An air service unit of 2.4 kg, with shut-off valve, filter and exhaust valve, has to hang on the outside of a conveyor's side plate, where a fitter can reach it. Its axis must lie 7 below the side plate's lower edge; its foot is 274 long and 4 thick, with two holes for M6 x 10 screws 250 apart on the axis, and its bowl hangs 120 below the axis, while a leg stands 190 from the unit's middle and a brace lies 180 below the side plate's edge. It must bear a hand pulling at the valve, and 24 are needed a year.

The unit sits lower than the conveyor's side, so something has to carry it down from there. A flat plate welded to the side's outer face is enough, cut by laser from 6 mm S235.

It is 330 x 245. The upper 70.5 lies on the side plate and gives long welds, which is what resists a hand pulling at the valve. Below, it runs on behind the filter bowl and ends 5.5 above the brace. In width it stands 28 past the unit's foot at each end and stays 25 clear of the leg.

The two M6 threads are 250 apart and 45 above the plate's middle. That puts them just under the conveyor's side, so they can be tapped right through without meeting the steel behind. The screws are 10 long and pass 4 of foot, so they fill the 6 mm of thread and end flush.

CAD program (FreeCAD, mm):

```python
"""Air plate. The origin is in the middle of its back, 52 below the side plate's lower edge; y is up, z points away from the conveyor."""

import FreeCAD as App
import Part
from FreeCAD import Vector

AIR_PLATE = (330, 245, 6)
AIR_HOLES = (250, 45)


def drill(shape, points, d, z):
    """Holes right through, from the plane at height z."""
    bits = [Part.makeCylinder(d / 2, 400, Vector(x, y, z - 400)) for x, y in points]
    return shape.cut(bits)


def rounded(w, h, r, depth):
    box = Part.makeBox(w, h, depth, Vector(-w / 2, -h / 2, 0))
    corners = [e for e in box.Edges if abs(e.CenterOfMass.x) > w / 2 - 0.01 and abs(e.CenterOfMass.y) > h / 2 - 0.01]
    return box.makeFillet(r, corners)


AIR_SCREW_HOLES = [(side * AIR_HOLES[0] / 2, AIR_HOLES[1]) for side in (-1, 1)]

plate = rounded(*AIR_PLATE[:2], 8, AIR_PLATE[2])
plate = drill(plate, AIR_SCREW_HOLES, 6, AIR_PLATE[2])

result = plate
Part.show(result)
```
